Insulate the rear of a cold tank. Two identical slabs lie one on the other there, so we need 2,000 a year.

Datum: x from the tank's centreline, z up from the bench, in mm. The tank's flat rear wall is 160 wide and starts at z = 225, above a layer of floor insulation whose rear edge is flush with the wall. The deck below is at z = 210, and the lid's plates end at z = 369.7. From the wall to the nearest fittings behind it there is 25 mm for both slabs together, apart from two screw heads, 4 mm high, on the deck at x = ±70.

Three 10 mm pipes stick straight out, at (56, 352), (−54, 350) and (−54, 232.5), and a 32 mm sight-glass body at (0, 338). The two upper pipes end in hose barbs with 12 mm collars. The slabs go on over these after welding. The tank runs down to −20 °C, with humid air at up to 45 °C around it, so damp air must not reach the steel.

Closed-cell foam, because an open one would fill with water and ice at −20 °C. Each slab is 12 mm thick, so the pair takes 24 of the 25 mm. With foam of about 0.036 W/mK, the 160 × 160 mm area then leaks 0.036 / 0.024 × 0.0256 m² × 65 K = 2.5 W.

The slab is 160 mm wide and runs from the deck up to the top of the lid's plates. It thus also covers the rear edge of the floor insulation under the tank, where a slab ending at the tank's bottom would leave a cold seam.

The holes are cut undersize, to 9 mm for the 10 mm pipes and 30 mm for the 32 mm sight-glass body, which makes the foam 0.5 and 1 mm tight all round. The foam stretches over the 12 mm collars as it is pushed on and springs back to each pipe, and it gives way over the two screw heads. A hole of the pipe's own size would have no squeeze, and any error in cutting would leave a gap, through which damp air could creep in along the pipe.

It is a flat outline cut by laser from sheet, so both layers come from one cutting file and are glued on.

The part in CadQuery (millimetres):

```python
"""Rear foam, drawn flat: x from the tank's centreline, y the height above the bench, z the thickness."""

import cadquery as cq

PLATE = 4
DECK_Z = 210
FOAM = 15
REAR_FOAM = 12
TANK_W = 160
TANK_H = 135
TANK_Z = DECK_Z + FOAM
LID_Z = TANK_Z + TANK_H + PLATE
GASKET_T = 2
GASKET_SQUEEZE = 0.3
PLATE_Z = LID_Z + GASKET_T - GASKET_SQUEEZE
PLATE_TOP = PLATE_Z + PLATE
PIPE_D = 10
RISER = (-54, 14)
OUTLET, RETURN, OVERFLOW, DRAIN = (RISER[0], 406), (56, 352), (RISER[0], 350), (RISER[0], 232.5)
PORTS = [OUTLET, RETURN, OVERFLOW, DRAIN]
SIGHT_AT = (0, 338)
SIGHT_D = 32
PIPE_HOLE, SIGHT_HOLE = PIPE_D - 1, SIGHT_D - 2  # undersize, so that the foam closes tight round the pipes and the sight glass

size = (TANK_W, PLATE_TOP - DECK_Z)
t = REAR_FOAM
start = DECK_Z

result = (
    cq.Workplane("XY")
    .moveTo(0, start + size[1] / 2)
    .rect(*size)
    .pushPoints(PORTS[1:])
    .circle(PIPE_HOLE / 2)
    .pushPoints([SIGHT_AT])
    .circle(SIGHT_HOLE / 2)
    .extrude(t)
)
```
